- Job: clamps the left end of a rubber curtain to the front wall of a grinding chamber, and keeps spray out of the loading space before it.
- Datum: top of the travelling deck (height), machine's midplane (left is negative), front face of the chamber wall.
- The curtain, 2 mm thick, hangs on that wall from 154 down to 7.5 mm and ends at −248 mm. The wall's lower edge is at 27 mm as far out as −143 mm, then at 11 mm to −219 mm.
- M5 nuts in the wall: at −137 mm, heights 32 and 136 mm.
- To the right, the next plate ends at −117.5 mm. To the left, a cover's side wall stands at −298.5 mm; the space up to it is to be screened too.
- The table passes below with parts up to 5 mm high.
- Drips must fall in front of the wall.
- Slurry, daily hosing; a wheel turns about 190 mm behind.
- 50 per year.

A flat strip would clamp the rubber, but water would run down it and drip at the wall. So the lower edge is bent forward by 45°. The lip's lower edge lies 9 mm ahead of the clamping face and sheds its drops there.

- **Height:** the lip ends 11 mm above the deck, level with the lower part of the wall's edge. That clears the 5 mm high parts on the table by 6 mm, and keeps the slot towards the wheel low. The top is level with the curtain's, at 154 mm.
- **Width 177.5 mm:** from −118.5 to −296 mm. This leaves 1 mm to the next plate and 2.5 mm to the cover's side, and screens the 48 mm beyond the curtain's end.
- **Stiffness:** both screws lie at −137 mm, so 159 mm stands free. The lip stiffens this length against bending away from the wall.

It is 2 mm 304 sheet, laser cut with two 5.5 mm holes, bent once and passivated against slurry and wash water.

The model, in CadQuery:

```python
"""Left splash plate.

x = 0 is the machine's midplane. y runs to the rear from the machine's front; the chamber wall's front face is at y = 488.
z runs up from the floor; the deck's top, from which the brief counts heights, is at z = 894.
"""

import math
import cadquery as cq

CLEARANCE = {3: 3.4, 4: 4.5, 5: 5.5, 6: 6.6, 8: 9, 10: 11, 16: 17.5}
WIDTH = 600
SIDE = WIDTH / 2
WET_T = 2
PARTITION_Y = 488
PARTITION_Z = 905
CURTAIN_Z, SPLASH_SEAM_X = (901.5, 1048), 118
SPLASH_SCREWS = [(-137, 926), (-137, 1030)]  # x, z
LIP = 9


def splash_plate(xs):
    """Clamps the curtain; its lip drips in front of the wall."""
    back = PARTITION_Y - WET_T
    front = back - WET_T
    bend_z = PARTITION_Z + LIP
    inner_bend_z = bend_z + WET_T * math.tan(math.radians(22.5))
    slant = WET_T / math.sqrt(2)
    middle = sum(xs) / 2

    plate = (
        cq.Workplane("YZ", origin=(min(xs), 0, 0))
        .polyline([
            (back - LIP, PARTITION_Z),
            (back, bend_z),
            (back, CURTAIN_Z[1]),
            (front, CURTAIN_Z[1]),
            (front, inner_bend_z),
            (back - LIP - slant, PARTITION_Z + slant),
        ])
        .close()
        .extrude(abs(xs[1] - xs[0]))
        .edges(cq.selectors.NearestToPointSelector((middle, back, bend_z)))
        .fillet(2 * WET_T)
        .edges(cq.selectors.NearestToPointSelector((middle, front, inner_bend_z)))
        .fillet(WET_T)
    )

    # Clearance holes
    holes = (
        cq.Workplane("XZ", origin=(0, PARTITION_Y, 0))
        .pushPoints(SPLASH_SCREWS)
        .circle(CLEARANCE[5] / 2)
        .extrude(2 * WET_T)
    )
    return plate.cut(holes)


result = splash_plate((4 - SIDE, -SPLASH_SEAM_X - 0.5))
```
